We're missing the dish that carries the lower end of a shock absorber's coil. Take as datum the top face of the rod end, 5.8 mm across, on which the dish rests; Z is up, along the rod.

The rod is 2.98 mm. The coil is 11.2 mm inside, 14 mm outside and 45 mm long when free; its upper end bears at z = 45.6 with the shock extended, and it should then be pressed by 1 mm. The damper's body, 10.8 mm across, ends at z = 18.6 with a brass guide in its middle, 7 mm across. The stroke must stop after 15 mm, by this dish on the guide and not on the body.

The coil pushes with up to 29 N, and the stop takes blows when the robot lands hard. Grit gets in. 30,000 a year are needed.

Working from the coil: 45.6 - 44 = 1.6 mm, so that is the dish's thickness. From the stop: 18.6 - 15 = 3.6 mm, so a hub stands 2 mm above the dish and meets the guide there. One moulding sets both preload and stroke, with nothing to adjust.

Glass-filled PA6 is stiff enough under the coil and softer than the brass it strikes. At this volume it is moulded, parted at the face the coil bears on.

The dish is 14 mm across, like the coil. A ring, 11 mm across at its foot, centres the coil with 0.1 mm a side and rises 1.6 mm. That is 0.4 mm less than the hub, so the ring stays off the body at full stroke. The hub is 5.8 mm across and lands wholly on the guide. A 3.2 mm bore slides over the rod; the coil holds the dish down on the rod end.

The model, in FreeCAD:

```python
"""Spring seat. A dish under the coil. Its hub meets the rod guide at the end of the stroke.

Here Z points down the rod, from the face the coil bears on: the rod end's top face lies at Z = 1.6, the hub's end at Z = -2.
BODY_END and SEAT_Z are counted down from the shock's upper eye, with the shock extended.
"""

import FreeCAD as App
import Part
from FreeCAD import Vector

STROKE = 15
BODY_END = 41.5
ROD_D = 3
COIL_D = 14
SEAT_Z, SEAT_T, SEAT_SPIGOT = 58.5, 1.6, 11
ROD_END_D = 5.8
ROD_CLEAR = ROD_D + 0.2

hub, bore = BODY_END + STROKE - SEAT_Z, ROD_CLEAR / 2
points = [(bore, hub), (ROD_END_D / 2, hub), (ROD_END_D / 2 + 0.1, 0), (SEAT_SPIGOT / 2 - 1.2, 0), (SEAT_SPIGOT / 2 - 1.1, -1.6), (SEAT_SPIGOT / 2 - 0.1, -1.6),
          (SEAT_SPIGOT / 2, 0), (COIL_D / 2, 0), (COIL_D / 2, SEAT_T - 0.6), (COIL_D / 2 - 0.6, SEAT_T), (bore, SEAT_T)]
section = Part.Face(Part.makePolygon([Vector(x, 0, z) for x, z in points + points[:1]]))
seat = section.revolve(Vector(0, 0, 0), Vector(0, 0, 1), 360)
seat = seat.makeFillet(0.4, [e for e in seat.Edges if isinstance(e.Curve, Part.Circle)
                             and abs(e.Curve.Center.z) < 1e-6 and e.Curve.Radius < COIL_D / 2 - 0.01])

result = seat
Part.show(result)
```
